The sprung drive wheel of our pallet truck hangs in a plate that slides on two upright posts, 30 mm in diameter. I need the sleeve that joins the plate to one post.

Take the plate's underside as zero, up positive. The plate is 20 mm thick with a 50.4 mm hole. Two bought bushes, 34 outside and 30 long, guide the post; their middles are at -190 and +12. When the wheel drops fully, the sleeve's lower end must land on a fixed tube, 42 outside and 32 inside, whose top is at -219. That drop is 13 mm. A spring seat is 22 mm above the plate's top face.

At full pull the lower bush takes 4 kN sideways and the upper one 2 kN. The area is dusty and dry. 300 a year.

The sleeve works as a lever: 4 kN at the lower bush, 190 mm below the plate. Steel tube suits that and welds straight into the plate, so I saw it from S355 tube, 50 mm outside and 32 inside.

The drop sets the lower end at -206. With a length of 234 mm the top stands 8 mm above the plate, room for a weld, and stays clear of the spring seat.

Each end is opened to 34 mm for 32 mm, which holds a 30 mm bush with a little to spare. Short cones lead the bushes in. The upper seat lies inside the plate, so the section there is 50 by 34 mm. Bending is 4,000 x 190 / 9,650 = about 79 MPa.

Welding pulls the tube out of line. Both seats are therefore reamed afterwards, together with the other sleeve's, so that the posts don't bind.

The part in build123d (millimetres):

```python
"""Carrier sleeve. The seats of its two bushes are reamed in line after welding.
Here z = 0 is the sleeve's lower end, 206 below the plate's underside."""

from build123d import *

UP = (0, 0, 1)
DOWN = (0, 0, -1)
CUT = Mode.SUBTRACT
SLEEVE_L = 234
SLEEVE = (50, 32)
GUIDE_BUSH = (34, 30)


def pattern(start, way):
    """One place or a list of places, all facing the same way."""
    return Locations(*[Plane(spot, z_dir=way) for spot in (start if isinstance(start, list) else [start])])


def rod(start, way, d, length, mode=Mode.ADD):
    with pattern(start, way):
        Cylinder(d / 2, length, align=(Align.CENTER, Align.CENTER, Align.MIN), mode=mode)


def bore(start, way, d, depth):
    rod(start, way, d, depth, CUT)


def make_ring(outer, inner, length):
    with BuildPart() as part:
        rod((0, 0, 0), UP, outer, length)
        bore((0, 0, 0), UP, inner, length)
    return part.part


with BuildPart() as part:
    add(make_ring(*SLEEVE, SLEEVE_L))
    for z, way in ((0, UP), (SLEEVE_L, DOWN)):
        bore((0, 0, z), way, GUIDE_BUSH[0], GUIDE_BUSH[1] + 2)
        with pattern((0, 0, z + way[2] * (GUIDE_BUSH[1] + 2)), way):
            Cone(GUIDE_BUSH[0] / 2, SLEEVE[1] / 2, 0.6, align=(Align.CENTER, Align.CENTER, Align.MIN), mode=CUT)
        with pattern((0, 0, z), way):
            Cone(GUIDE_BUSH[0] / 2 + 0.5, GUIDE_BUSH[0] / 2, 0.5, align=(Align.CENTER, Align.CENTER, Align.MIN), mode=CUT)

result = part.part
```
